- Carries a robot's rating data, marked later, on the connector panel at the rear of its base.
- Datum: the middle of its place on the panel.
- Panel: steel, 4 mm thick, with four M4 threads right through it at ±22 mm across and ±15 mm up.
- A circuit board stands 4 mm behind the panel's back, so nothing may stick out there.
- Free room: 50 mm to either side, 28 above and 39 below, up to other fittings.
- Indoors, dusty, wiped down now and then. It must stay readable for the robot's life.
- 400 a year.

A printed label would wear off under wiping, so this is a metal plate that can be engraved. Aluminium 6061 doesn't rust and marks well, and the laser cuts outline and holes in one go.

The plate is 56 × 42 mm. That leaves 6 mm from each hole's centre to the nearest edge, and 7 mm between the plate and the fittings above. R3 corners keep it from catching a cloth.

The thickness follows from the screws. With 2 mm of plate and 4 mm of panel, an M4 × 6 ends flush with the panel's back, 4 mm short of the board. The holes are 4.5 mm, so the plate drops on without fitting.

The part in CadQuery (millimetres):

```python
"""Type plate."""

import cadquery as cq

CLEAR = {3: 3.4, 4: 4.5, 5: 5.5, 6: 6.6, 8: 9, 10: 11, 12: 13.5, 16: 17.5, 20: 22}


def corners(x, y, about=(0, 0)):
    return [(about[0] + u, about[1] + v) for u, v in ((x, y), (-x, y), (-x, -y), (x, -y))]


TYPE_SCREWS_AT = corners(22, 15)

plate = (
    cq.Workplane("XY")
    .rect(56, 42)
    .extrude(2)
    .edges("|Z")
    .fillet(3)
    .cut(cq.Workplane("XY").pushPoints(TYPE_SCREWS_AT).circle(CLEAR[4] / 2).extrude(2))
)

result = plate
```
